Every arm of the aircraft ends in a green position light. This part closes the arm's open end, holds the lamp's round board and lets the light out.

Zero is the arm clamp's end face, on the arm's axis. The clamp has a 40.2 mm bore. Below it hangs an ear, 16 mm wide, that ends 34 mm under the axis. A 2 mm slit splits the ear, and closes a little when the clamp is tightened. Two M3 threads, 8 mm deep, sit in the ear 27.5 mm below the axis and 4.5 mm to either side, so they move together with the slit.

The board is 36 mm across and 1.6 mm thick. Its LEDs face outward, and its leads come from the bore.

Folded arms hang close to the ground, so stay within 25 mm of the end face. Expect rain, sun and knocks. Volume is 600 a year.

It has to be clear, tough and the same every time, so I mould it in green-tinted polycarbonate, in a UV-stabilised grade, because the plain one yellows and grows brittle in the sun; 600 a year carries a simple two-plate mould.

A dome 43 mm across stands 20 mm out, with a 2.5 mm front wall and a well-rounded rim that sheds knocks. Behind it a 5 mm spigot, 39.9 mm across at its shoulder and slightly tapered, centres the lens in the bore. The board drops into the spigot against a 1 mm ledge and is bonded there.

A hollow tab, 22 mm wide, covers the ear and takes both screws on a 2.5 mm floor. Their holes are slots of 3.4 x 4.2 mm, long toward each other. If the clamp is tightened again, the screws can close up with the slit instead of cracking the tab.

Dome, spigot and tab have draft along the pull, and the gate sits at the foot of the tab, away from the light.

The model, in build123d:

```python
"""Lamp lens. Its z looks out along the arm, its x up."""

import math
from build123d import *

CLEAR = {3: 3.4, 4: 4.5, 5: 5.5, 6: 6.6}  # ISO 273 medium
EAR_Z = -34
PINCH_Z = -27.5
CLAMP_BORE = 40.2
LENS_D, LENS_L, LENS_WALL, LENS_SPIGOT, LENS_TAB_W, LENS_TAB_L, LENS_SCREW_Y = 43, 20, 2.5, 5, 22, 12, 4.5
LENS_SLOT = 0.8  # the lens's screws stand on either side of the clamp's slit, and close up with it
LAMP_D = 36


def rounded(corners, closed=True):
    """Lines and arcs through (point, radius) corners."""
    points, edges, ends = [Vector(p) for p, _ in corners], [], []
    for k, (b, (_, r)) in enumerate(zip(points, corners)):
        if not r or not closed and k in (0, len(points) - 1):
            ends.append((b, None, b))
            continue
        u, v = (points[k - 1] - b).normalized(), (points[(k + 1) % len(points)] - b).normalized()
        half = math.radians(u.get_angle(v)) / 2
        ends.append((b + u * (r / math.tan(half)), b + (u + v).normalized() * (r / math.sin(half) - r), b + v * (r / math.tan(half))))
    for k, (a, m, b) in enumerate(ends):
        if m:
            edges.append(Edge.make_three_point_arc(a, m, b))
        if closed or k < len(ends) - 1:
            edges.append(Edge.make_line(b, ends[(k + 1) % len(ends)][0]))
    return edges


def outline(corners, plane=Plane.XY):
    """A face from (x, y) or (x, y, radius) corners."""
    return plane * Face(Wire(rounded([((c[0], c[1]), c[2] if len(c) > 2 else 0) for c in corners])))


def turned(profile):
    """Revolves (r, z) or (r, z, radius) corners about z."""
    revolve(outline(profile, Plane.XZ), Axis.Z)


def lens_tab(by):
    half = LENS_TAB_W / 2 - by
    return [(EAR_Z - 1 + by, -half, 5 - by), (-12, -half), (-12, half), (EAR_Z - 1 + by, half, 5 - by)]


LENS_FOOT = 2.5

r, plug, seat = LENS_D / 2, CLAMP_BORE / 2 - 0.15, LAMP_D / 2 + 0.15
with BuildPart() as lens:
    loft([outline(lens_tab(by), Plane.XY.offset(z)) for by, z in ((0, 0), (0.4, LENS_TAB_L))], ruled=True)
    loft([outline(lens_tab(by), Plane.XY.offset(z)) for by, z in ((2.3, LENS_FOOT), (2, LENS_TAB_L))], ruled=True, mode=Mode.SUBTRACT)
    turned([(0, -LENS_SPIGOT), (plug - 0.15, -LENS_SPIGOT), (plug, 0), (r, 0), (r - 1, LENS_L, 10), (0, LENS_L)])
    revolve(outline([(0, -LENS_SPIGOT), (seat + 0.15, -LENS_SPIGOT), (seat, 0), (seat - 1, 0), (seat - 1.3, LENS_L - LENS_WALL, 7), (0, LENS_L - LENS_WALL)], Plane.XZ), Axis.Z, mode=Mode.SUBTRACT)
    with BuildSketch():
        with Locations((PINCH_Z, 0)), GridLocations(0, 2 * LENS_SCREW_Y - LENS_SLOT, 1, 2):
            SlotCenterToCenter(LENS_SLOT, CLEAR[3], rotation=90)
    extrude(amount=LENS_FOOT, mode=Mode.SUBTRACT)

result = lens.part
```
